- Bridges two side plates in a paper cutter and carries the sprung fixed blade, two stops and a backing block.
- Datum: centreline, the bar's front edge (the line on which the blade rocks), and the plates' top edges.
- Plates: 12 mm thick, centred at ±113 mm, with M6 threads in their tops 20 mm behind the datum.
- Blade and shims rest 22 mm above the plates, on two M6 shoulder screws at ±55 mm, 20 mm back.
- Rubber stops with M6 x 10 studs face forward at ±106 mm, 11 mm up.
- Backing block in front, held from behind by two M5 screws at ±9 mm, 11 mm up.
- Another bar stands 40 mm behind the datum.
- Loads: 95 N down through the blade, 600 N rearward on each stop.
- 400 a year.

Everything here fits a plain rectangular bar, so I take cold-drawn mild steel flat, saw it, mill it to height, drill it in a jig and zinc-plate it. Flat of 30 x 22 mm is not a usual stock size, so the bar starts as 30 x 25 mm and loses 3 mm from its top. The other faces can stay as drawn, since shims level the blade.

The bar is 238 mm long, flush with the plates' outer faces, and 22 mm high to bring the blade to its level. At 30 mm deep it leaves 10 mm behind the bolt centres and 10 mm to the next bar, enough for the backing block's screw heads.

Stiffness is ample. With 95 N shared between the shims at ±55 mm, the bar sags about 0.003 mm between the plates. The stops sit only 7 mm inboard of the mounting bolts, so their 600 N goes almost straight into the plates. The M6 threads are 13 mm deep, and the M5 screws pass right through from the rear.

CAD program (CadQuery, mm):

```python
"""Blade bar.

The origin is on the centreline, at the underside and in the middle of the depth,
15 mm behind the brief's datum; +y points to the rear and +z up.
BLADE_BAR_Y and BLADE_SCREW_Y count from the machine's own origin: only their difference matters here.
"""

import cadquery as cq

SIDES = (1, -1)
PITCH = {4: 0.7, 5: 0.8, 6: 1, 8: 1.25}
CLEAR = {4: 4.5, 5: 5.5, 6: 6.6, 8: 9}
PLATE_X = 107
PLATE_T = 12
PLATE_MID, PLATE_OUT = PLATE_X + PLATE_T / 2, PLATE_X + PLATE_T
BAR = (12, 22)
BLADE_BAR = (30, BAR[1])
BLADE_BAR_Y = 133
BLADE_X = 55
BLADE_SCREW_Y = 138
STRIPPER_SCREW_X = 9
STOP_X = 106


def tapped(d, depth):
    """A blind thread below z = 0, drilled three pitches deeper."""
    core, floor = round(d - PITCH[d], 1) / 2, -depth - 3 * PITCH[d]
    return (
        cq.Workplane("XZ")
        .polyline([(0, 0), (0, floor - 0.6 * core), (core, floor), (core, -depth), (d / 2, -depth), (d / 2, 0)])
        .close()
        .revolve(360, (0, 0, 0), (0, 1, 0))
    )


screw_y, middle = BLADE_SCREW_Y - BLADE_BAR_Y, BAR[1] / 2
thread = tapped(6, 13).val()

blade_threads = (
    cq.Workplane("XY", origin=(0, 0, BAR[1]))
    .pushPoints([(s * BLADE_X, screw_y) for s in SIDES])
    .eachpoint(lambda loc: thread.moved(loc))
)
stop_threads = (
    cq.Workplane("XZ", origin=(0, -BLADE_BAR[0] / 2, middle))
    .pushPoints([(s * STOP_X, 0) for s in SIDES])
    .eachpoint(lambda loc: thread.moved(loc))
)

bar = (
    cq.Workplane("XY")
    .box(2 * PLATE_OUT, *BLADE_BAR, centered=(True, True, False))
    .faces(">Z")
    .workplane(origin=(0, 0, 0))
    .pushPoints([(s * PLATE_MID, screw_y) for s in SIDES])
    .hole(CLEAR[6])
    .cut(blade_threads)
    .cut(stop_threads)
    .faces(">Y")
    .workplane(origin=(0, 0, middle))
    .pushPoints([(s * STRIPPER_SCREW_X, 0) for s in SIDES])
    .hole(CLEAR[5])
)

result = bar
```
